Please design the arm that carries one motor of a quadcopter; 8,000 a year. Sizes are in mm from the aircraft's centre, for the rear left corner. The other corners are mirror images, and one part for all would be welcome.

The motor axis is at (111.5, 96.5). Its foot takes four M3 screws from below, on a 19 circle, at 45° to a line that runs 35° off the x axis. A spinning screw head, 5.7 across, dips 1.2 below the foot's face.

At the root the arm is gripped between two flat plates by M3 screws at (20, 27) and (10.5, 36). The upper plate ends on a line from (25, 31) to (14.5, 41). The neighbouring arm is this one's mirror image across x = 0. A cable tie passes upright between x 4.3 and 5.3 at y = 37.

The motor lifts up to 25 N. Three 2.2 mm wires run along the top. Crashes happen.

The load is bending: 25 N about 109 mm out from the upper plate's edge, or 2.7 N m. A plain bar 13 mm wide and 5 mm thick has 54 mm³ of section modulus, so it sees 50 MPa, about a tenth of 7075-T6's yield. The motor rises 1.1 mm. A hard crash will still bend the arm.

It is laser-cut from sheet, and the screw holes are drilled. Both faces are alike and no hole is countersunk, so the same piece turned over serves the mirrored corners.

The head has four 3.2 mm holes and an 11 mm one in the middle, which leaves 2.6 mm round the spinning screw head. At the root a tongue stops 0.15 mm short of the centre line, so two arms meet with 0.3 mm between them. Behind the tongue the edge steps back to x = 6, which leaves the cable tie 0.7 mm.

CAD program (CadQuery, mm):

```python
"""Arm. One outline serves all four corners: two of the arms lie on their other face.

The origin is on the motor's axis, at half the arm's thickness; x runs outward along the arm.
"""

import math
import cadquery as cq

MOTOR_X, MOTOR_Y = 111.5, 96.5
ARM_ANGLE = 35
ARM_T = 5
MID_POST = (10.5, 36)
ARM_BOLT = (20, 27)
M3_CLEAR = 3.2
CORNERS = [(1, -1), (-1, -1), (-1, 1), (1, 1)]  # signs of the foot's four screw holes, in the arm's own plan
ARM_W = 13  # solid from root to motor: its sway and twist then ring at 11,500 rpm, above a hover's 7,900 and a laden hover's 10,300; 25 N give 50 MPa
ARM_HEAD = [(27.5, 0, 2), (21.5, 5.6, 20), (11.8, 8.8, 2), (9.4, 12.6, 3.5), (3.4, 11.8, 3.5), (0, 8.6, 3), (-3.4, 11.8, 3.5), (-10, 12.6, 4), (-14, ARM_W / 2, 6)]
ARM_TIP_WINDOW = [(24.5, 0, 1.2), (12.5, 5.4, 1.2), (12.5, -5.4, 1.2)]
ARM_SHAFT_HOLE = 11
ROOT_GAP = 0.15
ROOT_FRONT, ROOT_BACK, ROOT_OUT = 26, 41, 25
ROOT_NOTCH = [(6, ROOT_BACK, 2), (6, 30.5, 2), (ROOT_GAP, 30.5, 1)]  # the roots meet by their tongues, and the leads' tie passes behind them
ROOT_LOBE = [(10, ROOT_FRONT, 3), (15, 22.4, 3), (ROOT_OUT, 22.4, 4)]
MOTOR_PCD = 19


def outline(corners):
    """A closed outline from corners (x, y, radius): straight sides and tangent arcs."""
    turns = []
    for before, (x, y, r), after in zip([corners[-1], *corners], corners, [*corners[1:], corners[0]]):
        at = cq.Vector(x, y)
        back, on = (cq.Vector(*before[:2]) - at).normalized(), (cq.Vector(*after[:2]) - at).normalized()
        half = back.getAngle(on) / 2
        run = r / math.tan(half)
        turns.append((at + back * run, at + (back + on).normalized() * (r / math.sin(half) - r), at + on * run))
    start, middle, end = turns[0]
    path = cq.Workplane("XY", origin=(0, 0, -ARM_T / 2)).moveTo(start.x, start.y).threePointArc(middle, end)
    for start, middle, end in turns[1:]:
        path = path.lineTo(start.x, start.y).threePointArc(middle, end)
    return path.close()


def flipped(corners, sx=-1, sy=1):
    return [(sx * x, sy * y, *rest) for x, y, *rest in corners]


def four(at):
    return [(sx * at[0], sy * at[1]) for sx, sy in CORNERS]


def to_arm(x, y):
    """A point of the frame's plan in the rear left arm's own plan."""
    dx, dy = x - MOTOR_X, y - MOTOR_Y
    c, s = math.cos(math.radians(ARM_ANGLE)), math.sin(math.radians(ARM_ANGLE))
    return dx * c + dy * s, dy * c - dx * s


FOOT_HOLES = four((MOTOR_PCD / 2 * math.cos(math.pi / 4),) * 2)

root = [(*to_arm(x, y), r) for x, y, r in [(14.5, ROOT_BACK, 3), *ROOT_NOTCH, (ROOT_GAP, ROOT_FRONT, 1), *ROOT_LOBE]]
head = flipped(ARM_HEAD[1:], 1, -1)[::-1] + ARM_HEAD
arm = (
    outline([*head, (-109, ARM_W / 2, 3), *root, (-110, -ARM_W / 2, 1.5)])
    .extrude(ARM_T)
    .cut(outline(ARM_TIP_WINDOW).extrude(ARM_T))
    .faces(">Z")
    .workplane(origin=(0, 0, 0))
    .hole(ARM_SHAFT_HOLE)
    .pushPoints([*FOOT_HOLES, to_arm(*MID_POST), to_arm(*ARM_BOLT)])
    .hole(M3_CLEAR)
)

result = arm
```
